On the M16 x 1.5 pivot shaft of a clean-room aiming head, a bronze sleeve of 19 mm outside and 16 mm inside diameter, 100.3 mm long, is clamped from both ends at 20 N m. This part does the clamping, and its inner face also keeps a jaw, 100 mm wide and turning on the sleeve, from wandering sideways. From the sleeve's end, 26 mm are free to the wall beside it, and 25 mm from the shaft's axis to the lid above. The shaft is 303 stainless steel. With two per head, 120 are needed each year.

Twenty newton metres on an M16 thread gives about 20/(0.2 x 0.016) = 6.3 kN. A 5 mm thickness holds that: with half of π x 15 x 5 mm taken as thread in shear, the stress is about 53 MPa. A thin nut also leaves room for a spanner beside the wall.

The hexagon is 23.8 mm across flats, so even at the flats the face stands 2.4 mm beyond the sleeve and stops the jaw. The corners are chamfered on both faces, so either can face the jaw.

I turn, drill and tap it from 303, then tumble and passivate it, which suits wiping with water and isopropanol. Stainless on stainless can seize, so the thread gets a trace of clean-room grease at assembly.

CAD program (FreeCAD, mm):

```python
"""Jam nut."""

import FreeCAD as App
import Part
from FreeCAD import Vector
from math import cos, radians, sin

M16 = 16
NUT_AF, NUT_T, NUT_CHAMFER = 23.8, 5, 1.2  # jam nuts
NUT_CORNERS = NUT_AF / cos(radians(30))

nut = Part.makeCylinder(NUT_CORNERS / 2 + 0.1, NUT_T)
rims = [e for e in nut.Edges if isinstance(e.Curve, Part.Circle)]
nut = nut.makeChamfer(NUT_CHAMFER + 0.1, rims)

corners = [
    Vector(NUT_CORNERS / 2 * cos(radians(a)), NUT_CORNERS / 2 * sin(radians(a)), 0)
    for a in range(0, 360, 60)
]
hexagon = Part.Face(Part.makePolygon(corners + [corners[0]]))
nut = nut.common(hexagon.extrude(Vector(0, 0, NUT_T)))
nut = nut.cut(Part.makeCylinder(M16 / 2, NUT_T + 2, Vector(0, 0, -1)))

result = nut
Part.show(result)
```
